We need the shell that encloses a servo motor's brake and carries the rear bearing and the encoder. Datum: front joint z = 0, shaft axis; the rear joint is at z −31.5.

- Front: a 73 mm spigot, 4 mm long, enters it with a 1.2 mm O-ring round it; a 5 mm pin enters 4 mm at (35.5, 21).
- Brake: 68 mm across, ending at z −25 in a plate with a 37 mm bore. Ahead of the plate turns the friction disc; within that bore its back is at z −21.8. Three 5.5 mm screw heads reach z −28 at radius 30.75 (30°, 150°, 270°).
- Bearing liner: steel, 26.04 mm across, z −22.4 to −30, pressed in. It carries 77 N radially. A wave washer inside it, 21.6 mm across with a 17.2 mm bore, pushes the housing rearward with 100 N at z −30.
- Encoder: a 17 mm collar, 1.3 mm long, true to the bearing; M3 screws at (±29.5, 0).
- Rear cover: 72 mm bore, 1.2 mm O-ring, M3 screws at (35.5, 21) and every quarter turn.
- M4 tie screws pass at (21, 35.5) and every quarter turn. Their 6 mm heads bear on the rear joint face.

IP55, up to 85 °C, 20,000 a year.

The bearing hub has to grow forward into the bore of the brake's plate, because the space behind the brake is only a few millimetres. At its end the hub is 34 mm across in the 37 mm bore, and it stops 0.6 mm short of the turning disc.

I die-cast the shell in A380. The back wall is 3 mm thick, and its inner face at z −28.5 clears the screw heads by 0.5 mm. Six ribs stiffen it at 0°, 60° and so on. They stand between the heads and end 0.5 mm short of the plate.

Liner seat, encoder bore and front register are bored in one chucking, so the encoder runs true to the bearing. A lip with a 17 mm bore closes the liner's seat. It takes the 100 N and centres the encoder's collar from behind.

The rear spigot is 3.5 mm long, and its groove leaves 0.95 mm for the cord. Bosses thicken the back wall at the encoder's screws. The cover's M3 threads are 8.5 mm deep.

CAD program (build123d, mm):

```python
"""Brake housing."""

import functools
import math
from build123d import *

SUB = Mode.SUBTRACT
SIDE = 80
LOBE, LOBE_R, CHANNEL_R = 25.5, 3, 7  # half width of a flat, its edge, and the root of the corner channel
HOUSING_AT = -48
COVER_AT = -79.5
HOUSING_L = HOUSING_AT - COVER_AT
SCREW_OUT, SCREW_ACROSS = 35.5, 21  # a screw in each of the eight lobes
PRY_W, PRY_L, PRY_DEPTH = 7, 0.8, 1
STOCK, LEAD_IN, SPIGOT_PLAY = 0.5, 0.4, 0.04
HOUSING_DRAFT = 0.9
SMALL_BORE, LARGE_BORE, SPIGOT_L, SPIGOT_IN = 72, 73, 3.5, 33.7
GROOVE_W = 1.6
GROOVE_DEPTH = 0.95
GROOVE_AT = 0.8
RIB_T = 2.5
RIB_ROOT_R = 0.8
BACK_WALL = 3
BACK_RIB_H = 3
BACK_HUB_R = 17
LIP_BORE = 17
TIE_HOLE = 4.3
COVER_THREAD_L, COVER_DRILL_L = 8.5, 10.5
DOWEL_D = 5
REAR_BEARING_AT = -77
LINER_D = 26
LINER_L = 7.6
WAVE_T = 1
WING_R = 29.5


def pinwheel(x, y):
    return [(x, y), (-y, x), (-x, -y), (y, -x)]


def slope(length, draft):
    return abs(length) * math.tan(math.radians(draft))


TIES = pinwheel(SCREW_ACROSS, SCREW_OUT)
COVER_SCREWS = pinwheel(SCREW_OUT, SCREW_ACROSS)
DOWEL = COVER_SCREWS[0]
WING_SCREWS = [(WING_R, 0), (-WING_R, 0)]


def level(z):
    return Plane.XY.offset(z)


def rounded_polygon(points, plane=Plane.XY):
    """From corners (x, y) or (x, y, fillet radius)."""
    with BuildSketch(plane) as outline:
        Polygon(*[p[:2] for p in points], align=None)
        for x, y, radius in (p for p in points if any(p[2:])):
            fillet(outline.vertices().sort_by_distance((x, y, 0))[0], radius)
    return outline.sketch


def half_section(points):
    """A section to revolve about z, from (r, z) or (r, z, fillet radius)."""
    return rounded_polygon(points, Plane.XZ)


def body_outline(z):
    """The section of all housings: a square with a channel at each corner."""
    with BuildSketch(level(z)) as outline:
        Rectangle(SIDE, 2 * LOBE)
        Rectangle(2 * LOBE, SIDE)
        fillet([v for v in outline.vertices() if max(abs(v.X), abs(v.Y)) < LOBE + 1], CHANNEL_R)
        fillet([v for v in outline.vertices() if max(abs(v.X), abs(v.Y)) > SIDE / 2 - 1], LOBE_R)
    return outline.sketch


def discs(spots, d, z):
    with BuildSketch(level(z)) as sketch:
        with Locations(*spots):
            Circle(d / 2)
    return sketch.sketch


def pry_notches(z, across, draft_in=0):
    """Four notches in a joint face, where a blade parts the housings."""
    with BuildSketch(level(z)) as sketch:
        for k, spot in enumerate(pinwheel(across, SIDE / 2 - draft_in)):
            with Locations(spot):
                Rectangle(PRY_W, 2 * PRY_DEPTH, rotation=90 * k)
    return sketch.sketch


def rib_roots(part, z):
    """The straight edges of the floor at that height."""
    return [edge for floor in part.faces().filter_by(Plane.XY) if abs(floor.center().Z - z) < 0.001 for edge in floor.edges().filter_by(GeomType.LINE)]


def spigot_path(bore, face, way, length=SPIGOT_L):
    """The turned outline of a spigot, from its end to the joint face; way is +1 if it points forward."""
    r, end = (bore - SPIGOT_PLAY) / 2, face + way * length
    return [(r - LEAD_IN, end), (r, end - way * LEAD_IN), (r, face)]


def spigot_cut(bore, face, way, length=SPIGOT_L):
    """What the lathe takes off round a spigot: its end, its skin, the O-ring groove and the joint face."""
    (start, end), corner, (r, _) = spigot_path(bore, face, way, length)
    near, far, root = face + way * GROOVE_AT, face + way * (GROOVE_AT + GROOVE_W), bore / 2 - GROOVE_DEPTH
    return half_section([(SPIGOT_IN - 1, end + way * 2), (SPIGOT_IN - 1, end), (start, end), corner, (r, far), (root, far), (root, near), (r, near), (r, face), (SIDE, face), (SIDE, end + way * 2)])


def mouth(d, face, way, depth):
    """The outline of a bore with its lead-in, from the face inward; way is +1 if the face looks forward."""
    return [(d / 2 + LEAD_IN, face), (d / 2, face - way * LEAD_IN), (d / 2, face - way * depth)]


def bore_cut(path):
    """What a boring bar takes out along that outline."""
    return half_section([(0, path[0][1]), *path, (0, path[-1][1])])


def facing_cut(face, way, inner=0, outer=SIDE):
    return half_section([(inner, face), (outer, face), (outer, face + way * 2 * STOCK), (inner, face + way * 2 * STOCK)])


PLATE_SPIGOT_L = 4
LINER_AT = REAR_BEARING_AT - WAVE_T
BACK_HUB_END = LINER_AT + LINER_L - HOUSING_AT
HOUSING_MOUTH = mouth(LARGE_BORE, 0, 1, PLATE_SPIGOT_L + STOCK)
REAR_SEAT = [*mouth(LINER_D, BACK_HUB_END, 1, LINER_L), (LIP_BORE / 2, LINER_AT - HOUSING_AT), (LIP_BORE / 2, -HOUSING_L)]


@functools.cache
def brake_housing_casting():
    r, face, floor, bore = SMALL_BORE / 2 + STOCK, -HOUSING_L - STOCK, BACK_WALL - HOUSING_L, LINER_D / 2 - STOCK
    end, seat = face - SPIGOT_L, REAR_SEAT[2][1] + STOCK
    with BuildPart() as casting:
        extrude(body_outline(STOCK), amount=face - STOCK, taper=HOUSING_DRAFT)
        revolve(half_section([(SPIGOT_IN - 1.5, face + 1), (SPIGOT_IN - 1.5, face), (SPIGOT_IN - 0.3, face, 0.6), (SPIGOT_IN, end), (r - 0.2, end), (r, face, 0.6), (r + 1, face), (r + 1, face + 1)]), axis=Axis.Z)
        revolve(half_section([(0, STOCK), (LARGE_BORE / 2 - 0.3, STOCK), (LARGE_BORE / 2 - 1.25, floor, 1.5), (BACK_HUB_R + 0.5, floor, 1.5), (BACK_HUB_R, BACK_HUB_END), (bore + 0.25, BACK_HUB_END),
                              (bore - 0.25, seat, 0.6), (LIP_BORE / 2 - STOCK + 0.15, seat), (LIP_BORE / 2 - STOCK - 0.15, face), (0, face)]), axis=Axis.Z, mode=SUB)
        with BuildSketch(level(floor)):  # ribs, and bosses for the encoder's screws
            with PolarLocations((BACK_HUB_R + LARGE_BORE / 2 - 1) / 2, 6):
                Rectangle(LARGE_BORE / 2 - BACK_HUB_R + 1, RIB_T + 0.5)
        extrude(amount=BACK_RIB_H, taper=5.5)
        fillet(rib_roots(casting, floor), RIB_ROOT_R)
        extrude(discs(WING_SCREWS, 7.6, floor), amount=BACK_RIB_H, taper=5.5)
        extrude(discs(TIES, TIE_HOLE, face), amount=STOCK - face, taper=-1.7, mode=SUB)
        for spot in COVER_SCREWS:
            extrude(discs([spot], DOWEL_D + 0.5 if spot == DOWEL else 6, STOCK), amount=-18.5, taper=2.3, mode=SUB)
        extrude(pry_notches(face, SCREW_ACROSS - 6.5, slope(HOUSING_L, HOUSING_DRAFT)), amount=STOCK + PRY_L, taper=8, mode=SUB)
    return casting.part


with BuildPart() as housing:
    add(brake_housing_casting())
    revolve(facing_cut(0, 1), axis=Axis.Z, mode=SUB)
    revolve(bore_cut(HOUSING_MOUTH), axis=Axis.Z, mode=SUB)
    revolve(bore_cut(REAR_SEAT), axis=Axis.Z, mode=SUB)
    revolve(spigot_cut(SMALL_BORE, -HOUSING_L, -1), axis=Axis.Z, mode=SUB)
    revolve(facing_cut(-HOUSING_L, -1, outer=SPIGOT_IN - 0.7), axis=Axis.Z, mode=SUB)
    extrude(discs(WING_SCREWS, 3, -HOUSING_L), amount=BACK_WALL + BACK_RIB_H, mode=SUB)  # M3
    extrude(discs(COVER_SCREWS, 3, -HOUSING_L), amount=COVER_THREAD_L, mode=SUB)  # M3
    extrude(discs(COVER_SCREWS, 2.5, -HOUSING_L), amount=COVER_DRILL_L, mode=SUB)

result = housing.part
```
